Job: close the space round a router's cutter from above and lead the chips into a 4 inch hose.

From the spindle's axis and the part's top face:
- The spindle's nose, 73 mm across, passes through and ends 22 mm below the top face. Its last 4 mm taper.
- The hose's cuff, 100.6 mm bore, pushes on from above, 148 mm ahead of the axis.
- Two steel brackets lie on top, each with two M5 screws, 38 mm to the side, 24 mm behind and 80 mm ahead. They are undone now and then. Slots in the brackets let the foot down by up to 45 mm, to bring the skirt to the work.
- Below hangs a skirt ring that must pull off by hand and find its place again. Its opening is 112.8 mm wide with round ends, centred on spindle and hose; its outside is 141 mm wide at the top. It has four magnets, 10 x 2 mm, 63.5 mm to the side, 10 and 138 mm ahead.
- Chips fly at the underside.
- 300 a year, all alike.

The shape joins a round port, an oval plate, screw bosses and magnet seats, with a smooth way for the chips. Folded sheet would need a welded spout. Moulded in tough ABS it is one piece, and it is kept to a plain two-part mould: everything pulls up or down, with about 1 degree of draft on the walls, parting at the plate's underside.

The plate is 3.5 mm thick and 141 mm wide, flush with the ring. The port stands 35 mm high with a 3 mm wall. It starts at 101.6 mm and narrows upward, so the cuff tightens as it goes down. The nose has 0.3 mm of room all round, but only while the foot is let down by no more than 18 mm. Further down the plate leaves the nose, and at the full 45 mm its top face hangs 23 mm below it, with the hole open round the turning collet nut. So the brackets' designer is asked to shorten their slots to 15 mm of drop, and the skirt ring's designer to add two more rings, with skirts 15 and 30 mm longer. Changed by hand, the three bring the skirt to any height in the same 45 mm, with the hole still closed. All three fit the same spigot and magnets, so the plate itself is the same for each. Neither change is made yet, and the foot must not be made before both are: the slots still let it down by 45 mm, where the hole stands open.

A 3 mm high spigot below, 112.2 mm wide, locates the ring with 0.3 mm a side, and magnets in 2 mm deep pockets hold it. Screws cut straight into ABS would wear out, so four bosses, 13 mm deep, take pressed-in M5 inserts.

CAD program (build123d, mm):

```python
"""Dust foot. The plate that stays on the spindle; the origin is the spindle's axis in its top face. A spigot below locates the skirt ring."""

import math
from build123d import *

BOTH = (-1, 1)
ON_BASE, UNDER_TOP = (Align.CENTER, Align.CENTER, Align.MIN), (Align.CENTER, Align.CENTER, Align.MAX)
NOSE_D = 73
SHOE_W = 142
SHOE_WALL = 3
SHOE_TOP = 3.5
SHOE_SCREW_X = 38
SHOE_SCREW_Y = (24, -80)
PORT_Y = -148
PORT_H = 35
DRAFT = 1
SHOE_FILLET = 1
SPIGOT_W, SPIGOT_T, SPIGOT_H, MAGNET_D, MAGNET_T, MAGNET_X, MAGNET_Y = 112.2, 2, 3, 10, 2, 63.5, (-10, -138)
HOSE_BORE = 101.6
SHOE_SCREWS = [(s * SHOE_SCREW_X, y) for s in BOTH for y in SHOE_SCREW_Y]
SHOE_MAGNETS = [(s * MAGNET_X, y, -SHOE_TOP) for s in BOTH for y in MAGNET_Y]


def oblong(width, z):
    with BuildSketch(Plane.XY.offset(z)) as sketch:
        with Locations((0, PORT_Y / 2)):
            SlotCenterToCenter(-PORT_Y, width, rotation=90)
    return sketch.sketch


lean = PORT_H * math.tan(math.radians(DRAFT))
with BuildPart() as part:
    extrude(oblong(SHOE_W - 1, -SHOE_TOP), SHOE_TOP, taper=DRAFT)
    fillet(part.edges().group_by(Axis.Z)[-1], SHOE_FILLET)
    extrude(oblong(SPIGOT_W, -SHOE_TOP), -SPIGOT_H, taper=5 * DRAFT)
    extrude(oblong(SPIGOT_W - 2 * SPIGOT_T, -SHOE_TOP - SPIGOT_H), SPIGOT_H, taper=DRAFT, mode=Mode.SUBTRACT)
    with Locations((0, PORT_Y)):
        Cone(HOSE_BORE / 2, HOSE_BORE / 2 - lean, PORT_H, align=ON_BASE)
    fillet([e for e in part.edges().filter_by_position(Axis.Z, -0.1, 0.1) if e.is_closed], SHOE_FILLET)
    chamfer(part.edges().group_by(Axis.Z)[-1], 1)
    with Locations((0, PORT_Y, PORT_H)):
        Cone(HOSE_BORE / 2 - SHOE_WALL, HOSE_BORE / 2 - SHOE_WALL - lean, PORT_H + SHOE_TOP, align=UNDER_TOP, mode=Mode.SUBTRACT)
    Cone(NOSE_D / 2 + 0.4, NOSE_D / 2 + 0.3, SHOE_TOP, align=UNDER_TOP, mode=Mode.SUBTRACT)
    with Locations(*SHOE_SCREWS):
        Cone(6, 6.25, 13, align=UNDER_TOP)
    fillet(part.edges(Select.NEW), SHOE_FILLET)
    with Locations(*SHOE_SCREWS):
        Hole(3, 10)
    with Locations(*SHOE_MAGNETS):
        Hole(MAGNET_D / 2 + 0.05, MAGNET_T)

result = part.part
```
